Operators watch fast-moving heads through openings in a steel door. Please design the pane.

The opening is 900 × 282 mm with 15 mm corner radii, in 2 mm painted sheet. The pane goes on the inside and has to stay on without any screws showing. Taking the opening's middle as datum, free space on the inner face is 960 mm wide and 345 mm high.

Hoses on the heads pass about 35 mm behind the pane's inner face. Someone may lean on the middle with a hand, about 100 N. The work lamps inside are bright, so cut the glare without hiding the heads. Indoor use. 400 a year.

With no screws, the pane needs a border to bond. At 936 × 318 mm it overlaps the opening by 18 mm all round, enough for a strip of foam glazing tape, and stays inside the free space.

Tinted acrylic cuts the glare and needs no film. It is laser-cut, which leaves a smooth edge with no further work. The 15 mm corners match the opening.

Thickness comes from the leaning hand. For a long pane held at its edges, the middle moves 0.18 × 100 × 282² / (3,000 × 4³) = 7 mm at 4 mm thick, well short of the hoses at 35 mm. At 3 mm it would move 18 mm, half the gap, and pull harder on the tape.

The model, in FreeCAD:

```python
"""Window."""

import FreeCAD as App
import Part
from FreeCAD import Vector

WINDOW_W = 900
WINDOW_H = 282
WINDOW_T = 4


def rounded_plate(w, h, r, t):
    """Plate centred on the Y axis, from y = 0 to t, with corners of radius r."""
    plate = Part.makeBox(w, t, h, Vector(-w / 2, 0, -h / 2))
    corners = [e for e in plate.Edges
               if abs(e.BoundBox.YLength - t) < 1e-3
               and e.BoundBox.XLength < 1e-3
               and e.BoundBox.ZLength < 1e-3]
    return plate.makeFillet(r, corners)


result = rounded_plate(WINDOW_W + 36, WINDOW_H + 36, 15, WINDOW_T)
Part.show(result)
```
